This piece spans the front of a pallet truck's body and carries the tiller and covers; 300 a year. x counts from the centre line, y from the nose.

- Ledges at both ends: M8 at x ±372, y 225 and 280. The side walls are at x ±386.
- Tiller housing on top, 76 mm across, about (0, 135): four M6 on a 62 mm circle, at 45°. Its cables and 25 mm spindle pass down.
- Angle sensor below: M5 at (0, 87) and (0, 183).
- Cover spacers: M6 at (±78, 115), (±110, 200), (±330, 310).
- Hood catch: M5 at (±22, 86).
- Pocket brackets: M5 at (±232, 148), (±264, 148). The pockets reach back to y 122.
- Switch leads pass at (-205, 245), (125, 265), (240, 245).

A 400 N push on the tiller acts 507 mm above the top face, along y.

The push puts 400 x 0.507 = 203 N m into the middle, about the long axis, so the piece works mainly in torsion. Each half carries 101 N m to its ledge.

I use a flat plate of 8 mm S355, laser-cut. Beside the ledges it narrows to 121 mm, less a spacer's 6.6 mm screw hole. There the shear stress is 3 x 101,500 / (114 x 8²) = 42 MPa. A folded thin sheet would be lighter, but 8 mm also gives the M5 screws of sensor, catch and brackets their thread directly.

The outline steps back to y 130 behind the pockets and to 205 at the ledges. A nose runs forward to y 72 to carry the hood catch and the sensor's front screw. The spindle and cables pass a 42 mm hole, and each switch has a 50 mm hole, wide enough for its plug. Housing and spacers are screwed from below through clearance holes.

The model, in OpenSCAD:

```openscad
// Bridge.

$fn = 96;

HALF = 400;
TILLER_Y = 135;
CLEAR_6 = 6.6;  // ISO 273, medium
CLEAR_8 = 9;
SIDES = [-1, 1];

// The corners of a symmetric outline, or a symmetric pattern, from its right half.
function both(half) = concat(half, [
    for (k = [len(half) - 1 : -1 : 0])
        [for (i = [0 : len(half[k]) - 1]) i == 0 ? -half[k][i] : half[k][i]]
]);

function circle_of(count, pitch_d, start = 0, about = [0, 0]) = [
    for (k = [0 : count - 1])
        about + pitch_d / 2 * [cos(start + 360 * k / count), sin(start + 360 * k / count)]
];

function xy(p) = [p[0], p[1]];
function unit(v) = v / norm(v);

// Points of a tangent arc at a corner, between the corners before and after it.
function arc(before, here, after, radius) =
    let (
        back = unit(before - here),
        on = unit(after - here),
        half = acos(back * on) / 2,
        centre = here + unit(back + on) * radius / sin(half),
        from = here + back * radius / tan(half) - centre,
        start = atan2(from[1], from[0]),
        sweep = sign(cross(on, back)) * (180 - 2 * half),
        steps = ceil($fn * abs(sweep) / 360)
    )
    [for (i = [0 : steps])
        centre + radius * [cos(start + sweep * i / steps), sin(start + sweep * i / steps)]];

// Lines through corners [x, y] or [x, y, radius], with a tangent arc at each radius.
function path(corners) =
    let (n = len(corners))
    [for (k = [0 : n - 1])
        each len(corners[k]) > 2
            ? arc(xy(corners[(k + n - 1) % n]), xy(corners[k]), xy(corners[(k + 1) % n]), corners[k][2])
            : [corners[k]]];

module holes(d, spots) {
    for (p = spots)
        translate(p) circle(d = d);
}

BRIDGE_T = 8;
CATCH_SCREWS = [for (i = SIDES) [i * 22, 86]];
POCKET_SCREWS = [[232, 148], [264, 148]];
NOSE_SCREWS = both([[78, 115]]);
COVER_SCREWS = concat(both([[330, 310], [110, 200]]), NOSE_SCREWS);
DISPLAY_AT = [-205, 245];
KEY_AT = [125, 265];
STOP_AT = [240, 245];
PLATE = 8;
CHEEK = 6;
BAY = HALF - PLATE - CHEEK;
BRIDGE_BOLTS = both([[372, 225], [372, 280]]);
HOUSING_SCREWS = circle_of(4, 62, 45, [0, TILLER_Y]);
TILLER_SENSOR_SCREWS = [for (j = SIDES) [0, TILLER_Y + j * 48]];

linear_extrude(BRIDGE_T)
    difference() {
        polygon(path(both([
            [60, 72, 20], [120, 130, 20], [296, 130, 10], [296, 205, 10],
            [BAY - 1, 205], [BAY - 1, 326, 6], [300, 326], [270, 302]
        ])));
        holes(CLEAR_8, BRIDGE_BOLTS);
        holes(CLEAR_6, concat(COVER_SCREWS, HOUSING_SCREWS));
        holes(5, concat(both(POCKET_SCREWS), CATCH_SCREWS, TILLER_SENSOR_SCREWS));
        holes(42, [[0, TILLER_Y]]);
        holes(50, [DISPLAY_AT, KEY_AT, STOP_AT]);
    }
```
